Design the shaft that turns one belt pulley and carries a free idler beside it, driven by a gearhead with 5.4 N m at peak; 300 a year. Measured from the gearhead's output face, which has a 14 mm recess 4 mm deep and four M4 threads on a 27 mm circle within 34 mm, the clamped stack on the shaft starts at 5.5 mm and ends at 54.5 mm: spacers 17.8 mm across, the idler's 15 mm bore bearings at 11.75 to 21.75 mm, the pulley centred at 35 mm with a 5 x 5 x 12 key, and last a 9 mm wide 6002 bearing. The idler's body starts at 9 mm and is wider than the screw circle. Each wheel pulls sideways with up to 744 N, of which the 6002 takes 840 N in all, and an M5 screw with a washer closes the stack.

One 15 mm diameter suits every bearing and the pulley, so the whole journal is ground in one pass, with a relief before the collar. Bending in the keyseat is greatest at its inner end: 840 x 21 - 744 x 6 = 13,200 N mm. Even the 12 mm round that fits under the 3 mm seat sees only 78 MPa. C45 takes that without hardening.

An integral 34 mm flange bolts to the gearhead, centred by a 14 mm pilot, so no coupling is needed. It is 4 mm thick; with 4 mm screw heads it ends at 8 mm, 1 mm short of the idler. An 18 mm collar starts the stack at 5.5 mm.

The shaft stops 0.5 mm inside the 6002, so the end washer presses on the bearing and not on the shaft. I turn it from bar, then mill the keyseat and grind the journal.

The part in build123d (millimetres):

```python
"""Left shaft. Z runs from the far end to the flange, whose face meets the gearhead's output at z = 54; the brief measures back from that face."""

from math import cos, radians, sin
from build123d import *

UP = (Align.CENTER, Align.CENTER, Align.MIN)
DOWN = (Align.CENTER, Align.CENTER, Align.MAX)
LEAD_IN = 0.5
SLIP = 0.02
CLEARANCE = {3: 3.4, 4: 4.5, 5: 5.5, 6: 6.6}
BELT_Y = 9.5
MAIN_BEARING = (15, 32, 9)
BEARING_IN = 20
BEARING_OUT = BEARING_IN + MAIN_BEARING[2]
SHAFT_D = 15
SHAFT_FAR = BEARING_OUT - 0.5
SHAFT_THREAD = 13
JOURNAL_L, COLLAR_D, COLLAR_L, SHAFT_FLANGE_T, SHAFT_PILOT_L, RELIEF = SHAFT_FAR + BEARING_IN, 18, 1.5, 4, 3, (14.6, 1.5)
SHAFT_FACE = JOURNAL_L + COLLAR_L + SHAFT_FLANGE_T
KEY_W = 5
KEY_L = 12
KEY_SEAT = 3
OUTPUT_D = 34
OUTPUT_RECESS = (14, 4)
OUTPUT_PCD = 27


def polar(radius, angle):
    return radius * cos(radians(angle)), radius * sin(radians(angle))


def bolt_circle(diameter):
    return [polar(diameter / 2, 45 + 90 * k) for k in range(4)]


belt_y = BELT_Y

with BuildPart() as shaft:
    Cylinder(SHAFT_D / 2, JOURNAL_L - RELIEF[1], align=UP)
    Cylinder(RELIEF[0] / 2, JOURNAL_L, align=UP)
    with Locations((0, 0, SHAFT_FACE)):
        Cylinder(COLLAR_D / 2, SHAFT_FACE - JOURNAL_L, align=DOWN)
        Cylinder(OUTPUT_D / 2, SHAFT_FLANGE_T, align=DOWN)
        Cylinder((OUTPUT_RECESS[0] - SLIP) / 2, SHAFT_PILOT_L, align=UP)
    chamfer(shaft.edges().group_by(Axis.Z)[0] + shaft.edges().group_by(Axis.Z)[-1], LEAD_IN)
    with Locations(*bolt_circle(OUTPUT_PCD)):
        Hole(CLEARANCE[4] / 2)
    with Locations(Plane.XY.reverse()):
        Hole(2.5, SHAFT_THREAD)
    with BuildSketch(Plane.YZ.offset(SHAFT_D / 2)):
        with Locations((0, SHAFT_FAR - belt_y)):
            SlotOverall(KEY_L, KEY_W, rotation=90)
    extrude(amount=-KEY_SEAT, mode=Mode.SUBTRACT)

result = shaft.part
```
